The winding on one tooth of a three-phase motor's stator.

- Tooth: 4.0 mm wide and 10.4 mm high over its insulating coat. The free length between yoke and shoe runs from 40.8 to 51.5 mm from the motor's axis.
- Neighbours: the same coil on every tooth, 10 degrees apart. A winding needle and cooling air need at least 1.5 mm between coils.
- Above the tooth, a turning cap passes 3.8 mm from the bare steel.
- 22 turns, fixed by the motor's speed per volt.
- Current is 6 A rms continuously and 12.5 A rms for 60 seconds; the winding may reach 155 °C.
- Both ends must leave at the same end of the tooth.
- Annual need: 54,000.

Twenty-two turns don't fit in one layer. At a pitch of 0.67 mm the 10.7 mm of tooth takes fifteen, so the other seven go in a second layer.

I put those next to the shoe, where the slot is widest. A full second layer would leave only about 0.6 mm to the next coil near the yoke. This arrangement keeps 1.5 mm.

The wire is 0.6 mm copper with 0.03 mm of class 220 enamel, laid directly on the tooth by a needle winder. A coil takes 0.71 m, or 43 mΩ cold, and so loses 1.6 W at 6 A.

The turns lie square across the tooth and step along it in their corners, so they pack evenly. The first layer bends at 0.8 mm radius, and the second stands 1.8 mm beyond the steel, 2 mm short of the cap. Only the last crosses aslant, back toward the yoke, so both tails point down near the tooth's root.

The part in CadQuery (millimetres):

```python
"""Coil. The turns lie flat and square on the tooth, and step along it in their corners; only the last crosses aslant.

The motor's axis is z, and the tooth lies along x; z = 0 is the motor's mounting face, 12 below the tooth's bare steel.
"""

from math import radians, tan
import cadquery as cq

EPOXY = 0.2
COATED_SHOE_X = 51.5
TOOTH_W = 3.6
STACK_Z, SHEETS, SHEET_T = 12, 50, 0.2
STACK_H = SHEETS * SHEET_T
STACK_TOP = STACK_Z + STACK_H
WIRE_D, ENAMEL, WIRE_PITCH = 0.6, 0.03, 0.67  # copper with grade 2 enamel of class 220
WIRE_R = WIRE_D / 2 + ENAMEL
FIRST_TURNS = 15
SECOND_TURNS = 7
TURN_R = 0.8  # the first layer's bend round the tooth's edges
TAIL_Z, FINISH_X = 11.6, 43  # ends of a coil
QUARTER = 4 / 3 * tan(radians(90 / 4))  # a Bezier's handles for a quarter circle, over its radius


def coil_legs():
    """(x, y) of each straight run through a slot, for a tooth that lies along x, from the start tail to the finish tail.

    The first layer runs out to the shoe, the second comes part of the way back, and the last run lies near the yoke.
    """
    last_x, step = COATED_SHOE_X - WIRE_R, WIRE_PITCH / 2
    first_y = TOOTH_W / 2 + EPOXY + WIRE_R
    second_y = first_y + WIRE_PITCH
    first = [(last_x - (2 * FIRST_TURNS - k) * step, first_y if k % 2 else -first_y) for k in range(2 * FIRST_TURNS)]
    second = [(last_x - (k + 1) * step, second_y if k % 2 else -second_y) for k in range(1, 2 * SECOND_TURNS - 1)]
    return [*first, (last_x, -second_y), *second, (FINISH_X, second_y)]


def end_turns():
    """Each crossing of the tooth's end, over the top and under the bottom in turn: from which leg, to which, and its bends' radius."""
    legs = coil_legs()
    return [(a, b, TURN_R if k < 2 * FIRST_TURNS else TURN_R + WIRE_PITCH) for k, (a, b) in enumerate(zip(legs, legs[1:]))]


turns = end_turns()
start, finish = cq.Vector(*turns[0][0], TAIL_Z), cq.Vector(*turns[-1][1], TAIL_Z)

path = []
here = start
for k, (a, b, radius) in enumerate(turns):
    z, out = (STACK_Z, cq.Vector(0, 0, -radius)) if k % 2 else (STACK_TOP, cq.Vector(0, 0, radius))
    leaves, enters = cq.Vector(*a, z), cq.Vector(*b, z)
    step = cq.Vector(0 if k == len(turns) - 1 else (b[0] - a[0]) / 2, 0, 0)
    across = (enters - leaves - step * 2).normalized() * radius
    flat_start, flat_end = leaves + out + across + step, enters + out - across - step
    path += [
        cq.Edge.makeLine(here, leaves),
        cq.Edge.makeBezier([leaves, leaves + out * QUARTER, flat_start - across * QUARTER, flat_start]),
        cq.Edge.makeLine(flat_start, flat_end),
        cq.Edge.makeBezier([flat_end, flat_end + across * QUARTER, enters + out * QUARTER, enters]),
    ]
    here = enters
path.append(cq.Edge.makeLine(here, finish))

coil = cq.Workplane("XY", origin=start.toTuple()).circle(WIRE_D / 2).sweep(cq.Wire.assembleEdges(path))

result = coil
```
